A drilling bucket is turned by a 200 mm square bar, its corners rounded to a 20 mm radius, that drops into a 150 mm deep socket, 360 mm across; on top of this socket, and on four 40 mm ribs that stand out diagonally from it to a radius of 380 mm at the same height, goes a plate that ties them together, 40 a year. The square's sides lie fore and aft and across, the torque is up to 200 kN m, and everything is covered in mud. In front of the axis stands a 114 mm latch rod, which tilts inward when it is pressed and then comes within 379 mm of the axis at the level of the plate's top.

The plate has to cover the ribs' ends on the diagonals and keep away from the latch rod on the axis. An octagon does both. It is 780 mm across the diagonals, so it passes the ribs by 10 mm and leaves an edge to weld to. Fore and aft and across it is only 700 mm, which leaves the tilted rod 29 mm. At 780 mm all round, the rod would strike it.

The middle has a 203 mm square opening with 15 mm corners, so the bar drops in with 1.5 mm on each side. At 40 mm thick, the plate adds to the socket's 150 mm and the bar bears over 190 mm in all. It also leads part of the torque straight out to the ribs.

It is S355, the same thickness as the ribs, plasma-cut in one piece, welded on and painted with the bucket.

CAD program (FreeCAD, mm):

```python
"""Socket cap."""

from math import sqrt

import FreeCAD as App
import Part
from FreeCAD import Vector

LUG = 40
STUB = 200

t = LUG


def square(side):
    """Square plate of thickness t, centred on the Z axis."""
    return Part.makeBox(side, side, t, Vector(-side / 2, -side / 2, 0))


def vertical_edges(solid):
    return [e for e in solid.Edges if e.BoundBox.ZLength > t / 2]


# a 700 square, its corners cut by a 780 square turned 45 degrees
shape = square(700)
shape = shape.makeChamfer(700 - 780 / sqrt(2), vertical_edges(shape))

cut = square(STUB + 3)
cut = cut.makeFillet(15, vertical_edges(cut))

result = shape.cut(cut)
Part.show(result)
```
